Users must not reach the temperature screw of a mixing valve, so this part covers it. It fits an M14 × 1 male boss that stands 12 mm out from a flat face, the datum, with its last 2 mm next to the face relieved; the 7.9 mm setting screw inside the boss can stand 0.5 mm beyond the boss's end. The place is dry, fitters tighten the cover with a 3/4 in spanner to as much as 25 N·m, it may reach 25 mm out from the face, and 4,000 are made a year.

A 3/4 in spanner sets the stock: phosphor bronze hexagon bar, 19.05 mm across flats, turned in the lathe. The hexagon is kept for 9.7 mm and the rest becomes a dome of 9.2 mm radius with a small spotted flat on top, 20.7 mm high in all.

The nut must seat on the face and not on the boss's end. The thread therefore runs 13.5 mm deep for a 12 mm boss, and the 13 mm drill goes on to 15.2 mm before its point, which clears the screw by 2.7 mm. Over the drill's point 1.3 mm of metal is left, enough for a dry cover.

At 25 N·m the thread pulls with about 25 / (0.2 × 0.014) = 8.9 kN. The hexagon round the thread has 160 mm², so it carries 56 MPa.

The model, in OpenSCAD:

```openscad
// Acorn nut.

$fn = 96;

ACORN_THREAD = [14, 1];
EDGE = 0.4;
ACORN_AF = 19.05;  // 3/4 in spanner
ACORN_HEX = 9.7;
ACORN_H = 20.7;
DOME_R = 9.2;
DOME_FLAT = 2.7;
DOME_SPOT = 0.3;
ACORN_DRILL = 13;
ACORN_TAPPED = 13.5;
ACORN_DEEP = 15.2;

eps = 0.01;

// Length of a 118 degree drill's point.
function point(d) = d / 2 / tan(59);

DOME_Z = ACORN_H - sqrt(pow(DOME_R, 2) - pow(DOME_FLAT, 2) / 4);
DOME_ANGLE = acos(DOME_FLAT / 2 / DOME_R);
DOME_STEPS = 32;

ACORN_INSIDE = [
    [ACORN_THREAD[0] / 2 + EDGE + eps, -eps],
    [ACORN_THREAD[0] / 2, EDGE],
    [ACORN_THREAD[0] / 2, ACORN_TAPPED],
    [ACORN_DRILL / 2, ACORN_TAPPED],
    [ACORN_DRILL / 2, ACORN_DEEP],
    [0, ACORN_DEEP + point(ACORN_DRILL)]
];

// Dome with the spot sunk into its top
module dome() {
    rotate_extrude()
        polygon(concat(
            [[0, ACORN_HEX - eps], [DOME_R, ACORN_HEX - eps]],
            [for (i = [0:DOME_STEPS])
                let (a = DOME_ANGLE * i / DOME_STEPS)
                [DOME_R * cos(a), DOME_Z + DOME_R * sin(a)]],
            [[DOME_FLAT / 2, ACORN_H - DOME_SPOT], [0, ACORN_H - DOME_SPOT]]
        ));
}

module inside() {
    rotate_extrude()
        polygon(concat([[0, -eps]], ACORN_INSIDE));
}

module nut() {
    difference() {
        union() {
            cylinder(d = ACORN_AF / cos(30), h = ACORN_HEX, $fn = 6);
            dome();
        }
        inside();
    }
}

nut();
```
